- Last gear of a toy's wheel drive. It turns the axle and also keeps it from sliding endways.
- Datum: axle centre at the gearbox's inner floor; the lid's inner face is at z = 11.4.
- Axle: steel, 3 mm, knurled along this part's seat.
- Driving pinion: 15 teeth, module 0.5, 20°, from z = 8.2 to 11.2, on a shaft 13.5 mm away. The ratio is 2.6.
- The same shaft carries a wheel 20.5 mm across from z = 6.0 to 8.2.
- Torque at the axle: 0.021 N m running, 0.11 N m if the wheel is jammed.
- Greased, indoors; quiet running wanted.
- Required: 200,000 a year.

Ratio and centre distance both give 39 teeth. Moulded acetal runs quietly with grease and needs no cutting; the teeth lie along the mould's pull.

A jammed wheel puts 0.11/0.00975 = 11 N on a tooth. Over a face of 2.2 mm the root stress is 11/(2.2 × 0.5 × 0.38) = 26 MPa, which acetal takes for the odd stall. The face runs from z = 8.8 to 11.0, inside the pinion's length.

A hub reaches from the gear down to 0.1 mm above the floor. With 0.4 mm left under the lid, the axle has 0.5 mm of end play. The hub must pass the neighbouring wheel, whose rim comes within 13.5 − 10.25 = 3.25 mm of the axle's centre. At 5.6 mm across its foot, widening slightly with draft, it clears the rim by about 0.35 mm.

The bore is 2.95 mm, so the gear is pressed onto the knurl over nearly 11 mm. The bore has a lead-in at the gear's face.

The part in CadQuery (millimetres):

```python
"""Axle gear. Here z = 0 is the gear's lower face, 8.8 mm above the gearbox's inner floor."""

import math
import cadquery as cq

THIN = 1.6  # the gearbox's floor
DRAFT = 0.7  # degrees, on the hub
MODULE = 0.5
GEAR = 39
GEAR_W = 2.2
FIRST_LEVEL = 2
LEVEL_STEP = 2.8
AXLE_D = 3


def polar(radius, degrees):
    return radius * math.cos(math.radians(degrees)), radius * math.sin(math.radians(degrees))


def teeth(count):
    """The outline of an involute gear with a tooth on +x."""
    pitch, pressure, backlash = MODULE * count / 2, math.radians(20), 0.05
    base, tip, root = pitch * math.cos(pressure), pitch + MODULE, pitch - MODULE * 1.25
    middle, thick = (base + tip) / 2, MODULE * math.pi / 2 - backlash

    def half(radius):
        angle = math.acos(min(base / radius, 1))
        return math.degrees(thick / (2 * pitch) + math.tan(pressure) - pressure - math.tan(angle) + angle)

    profile = cq.Workplane("XY")
    for k in range(count):
        at = k * 360 / count
        foot = polar(root, at - half(base))
        profile = profile.lineTo(*foot) if k else profile.moveTo(*foot)
        profile = (
            profile.lineTo(*polar(base, at - half(base)))
            .threePointArc(polar(middle, at - half(middle)), polar(tip, at - half(tip)))
            .lineTo(*polar(tip, at + half(tip)))
            .threePointArc(polar(middle, at + half(middle)), polar(base, at + half(base)))
            .lineTo(*polar(root, at + half(base)))
        )
    return profile.close()


def gear_level(k):
    return FIRST_LEVEL + k * LEVEL_STEP


hub = gear_level(3) - THIN - 0.1
r = AXLE_D / 2 - 0.025

boss = cq.Workplane("XY").workplane(offset=-hub).circle(5.6 / 2).extrude(hub + 1, taper=-DRAFT)

result = (
    teeth(GEAR)
    .extrude(GEAR_W)
    .union(boss)
    .faces(">Z")
    .workplane(origin=(0, 0, GEAR_W))
    .cskHole(2 * r, 2 * (r + 0.3), 90)
)
```
